Design the upper tier of a tube rack: it steers conical tubes in and limits their lean to 3°, while a lower tier bears their weight.

All heights are from the shoulders of four posts at (±73, ±78) from the centre. The posts are 9 mm across, and each may pull down with 12 N. Above each shoulder stands a split peg 11.5 mm long, 5.97 mm tapering to 5.77 mm, with barbs 6.7 mm across that catch at z = 10.15. Crush ribs 6.37 mm across cover its first 2 mm.

The 15 mL tubes stand on a 6 x 5 grid and the 50 mL tubes on a 5 x 4 grid, both centred, at 36.5 mm pitch. Standard holes are 17.2 to 17.5 and 30.2 to 31 mm. The tubes rest at z = -31. Near z = 10 their barrels are 15.4 and 28.3 mm, and the shortest ends at z = 78; leave 50 mm of it for the fingers.

Limits are 230 x 190 mm and 50 g. The plate is autoclaved at 121 °C and wiped with ethanol and bleach. We make 50,000 a year in two-part moulds without slides.

The holes are 17.4 and 30.4 mm, within the standard, with R0.7 mouths to guide the tips. With about 1 mm of play a side, some 40 mm above the seats, a tube leans less than 2°.

Injection-moulded polypropylene suits the steam, the cleaning agents and the volume. At 206 x 170 x 3.5 mm the plate weighs about 42 g; one millimetre more would add 12 g and exceed 50 g. The interleaved holes leave webs of only about 1.9 mm, so this plate is a guide and a poor handle for a full rack.

A 3.5 mm plate is too thin to steady a peg. Collars 7 mm high underneath lengthen each bore to 10 mm and rest on the post's shoulders. The bore ends at a ledge, in a 7.2 mm recess 0.5 mm deep in the upper face, where the barbs spring out. The peg's tip stands 1 mm proud, which leaves about 67 mm of tube for the fingers.

Bore and recess are formed from opposite mould halves, so the ledge needs no slide.

The model, in CadQuery:

```python
"""Top plate. Here z = 0 is the plate's underside, 7 mm above the posts' shoulders."""

from math import radians, tan
import cadquery as cq

PLATE_L, PLATE_W, PLATE_T = 206, 170, 3.5
CORNER_R, EDGE_R = 2, 1
DRAFT, HOLE_DRAFT = 1, 0.5
PITCH = 36.5
SMALL_GRID, LARGE_GRID = (6, 5), (5, 4)
HOLE_15 = 17.4  # standard "tube 15 hole", 17.2 to 17.5
HOLE_50 = 30.4  # standard "tube 50 hole", 30.2 to 31
HOLE_LEAD_R = 0.7
COLLAR_H = 7
POST_X, POST_Y = 2 * PITCH, 78
COLLAR_D, COLLAR_DRAFT, COLLAR_R = 10, 1, 0.4
BORE_D = 6  # at the ledge, from where it widens to the mouth
RECESS_D, MOUTH_R = 7.2, 0.4
LEDGE = 10  # from the mouth to the recess's floor, on which the barbs catch
POSTS = [(sx * POST_X, sy * POST_Y) for sy in (-1, 1) for sx in (-1, 1)]


def circles(body, z, *diameters):
    """The round edges of about those diameters at height z."""
    level = body.edges("%CIRCLE").filter(lambda e: abs(e.Center().z - z) < 0.01).vals()
    return [edge for edge in level if any(abs(2 * edge.radius() - d) < 0.2 for d in diameters)]


def bore_r(depth):
    """Radius of a socket's bore at that depth from its mouth."""
    return BORE_D / 2 + (LEDGE - depth) * tan(radians(HOLE_DRAFT))


def plate_blank(collar_h):
    """A plate with a rounded upper edge and four collars underneath, bored as sockets from the plane of their mouths."""
    length = PLATE_T + collar_h
    outline = cq.Sketch().rect(PLATE_L, PLATE_W).vertices().fillet(CORNER_R)
    plate = (
        cq.Workplane("XY")
        .placeSketch(outline)
        .extrude(PLATE_T, taper=DRAFT)
        .faces(">Z")
        .edges()
        .fillet(EDGE_R)
    )

    end_d = COLLAR_D - 2 * collar_h * tan(radians(COLLAR_DRAFT))
    mouths = cq.Workplane("XY", origin=(0, 0, -collar_h)).pushPoints(POSTS)
    plate = plate.union(mouths.circle(end_d / 2).extrude(collar_h, taper=-COLLAR_DRAFT))
    collar_edges = circles(plate, 0, COLLAR_D) + circles(plate, -collar_h, end_d)
    plate = plate.newObject(collar_edges).fillet(COLLAR_R)

    bores = (
        cq.Workplane("XY", origin=(0, 0, -collar_h))
        .pushPoints(POSTS)
        .circle(bore_r(0))
        .extrude(LEDGE, taper=HOLE_DRAFT)
    )
    recesses = (
        cq.Workplane("XY", origin=(0, 0, LEDGE - collar_h))
        .pushPoints(POSTS)
        .circle(RECESS_D / 2)
        .extrude(length - LEDGE, taper=-DRAFT)
    )
    plate = plate.cut(bores).cut(recesses)
    return plate.newObject(circles(plate, -collar_h, 2 * bore_r(0))).fillet(MOUTH_R)


def grid_holes(grid, d):
    """The holes of one grid, drafted toward the plate's underside."""
    return (
        cq.Workplane("XY")
        .rarray(PITCH, PITCH, *grid)
        .circle(d / 2 + PLATE_T * tan(radians(HOLE_DRAFT)))
        .extrude(PLATE_T, taper=HOLE_DRAFT)
    )


plate = plate_blank(COLLAR_H)
plate = plate.cut(grid_holes(SMALL_GRID, HOLE_15)).cut(grid_holes(LARGE_GRID, HOLE_50))
plate = plate.newObject(circles(plate, PLATE_T, HOLE_15, HOLE_50)).fillet(HOLE_LEAD_R)
plate = plate.newObject(circles(plate, PLATE_T, RECESS_D)).fillet(MOUTH_R)

result = plate
```
